An exoskeleton's leg changes length by a bar, 36 mm wide, that slides through acetal guide blocks. Each block is 20 mm long and 76 wide, and only 7 mm of acetal lies over the bar; this part backs that roof up. Two M5 screws, 64 mm apart, pass through it and the block into the housing. When a patient's whole 850 N stands on one foot, 173 mm aside of the length drive's line, the bar presses upward on a block with about 1,500 N. The drive's gearbox lies 5 mm above one of the blocks. With eight to a machine, 400 are made a year.

Acetal alone would flex under 1,500 N, so a metal strip spans the two screws and takes the force as a beam. The load is spread over the bar's 36 mm, so the bending moment in the middle is 750 N × (32 − 9) mm = 17.3 N m.

A strip 20 mm wide and 4 thick has 53 mm³ of section modulus, which gives 323 MPa. 6061 would yield; 7075-T6 bears about 500. The 4 mm leave 1 mm below the gearbox.

The outline follows the guide block, with 3 mm corners and two 5.5 mm clearance holes. It is flat, so the laser cuts it complete.

The part in build123d (millimetres):

```python
"""Guide bridge."""

from build123d import *

PX = (1, 0, 0)
PY = (0, 1, 0)
PZ = (0, 0, 1)
CLEAR = {3: 3.4, 4: 4.5, 5: 5.5, 6: 6.6, 8: 9, 10: 11}  # ISO 273, medium


def grid(xs, ys, zs):
    many = lambda v: v if isinstance(v, (tuple, list)) else (v,)
    return [(x, y, z) for x in many(xs) for y in many(ys) for z in many(zs)]


def both(half, middle=0):
    return (middle - half, middle + half)


GUIDE_LONG = 20
GUIDE_EAR = 38
GUIDE_SCREW = both(32)
BRIDGE_THICK = 4
CUT = Mode.SUBTRACT
UPWARD = (Align.CENTER, Align.CENTER, Align.MIN)


def boss(spots, way, d, length, mode=Mode.ADD):
    with Locations(*[Plane(origin=p, z_dir=way).location for p in spots]):
        Cylinder(d / 2, length, align=UPWARD, mode=mode)


def drill(spots, way, d, depth):
    boss(spots, way, d, depth, CUT)


def rounded(u, v, radius):
    with BuildSketch() as sketch:
        with Locations((sum(u) / 2, sum(v) / 2)):
            RectangleRounded(abs(u[1] - u[0]), abs(v[1] - v[0]), radius)
    return sketch.sketch


def prism(axis, sketch, span, mode=Mode.ADD):
    """Extrudes a sketch between two values on an axis. The sketch's u and v are the other two axes, in their order."""
    low, high = sorted(span)
    plane, way = {"x": (Plane.YZ.offset(low), PX), "y": (Plane.XZ.offset(-low), PY), "z": (Plane.XY.offset(low), PZ)}[axis]
    extrude(plane * sketch, high - low, dir=way, mode=mode)


def plate(size, radius):
    prism("z", rounded(both(size[0] / 2), both(size[1] / 2), radius), (0, size[2]))


with BuildPart() as bridge:
    plate((GUIDE_LONG, 2 * GUIDE_EAR, BRIDGE_THICK), 3)
    drill(grid(0, GUIDE_SCREW, 0), PZ, CLEAR[5], BRIDGE_THICK)

result = bridge.part
```
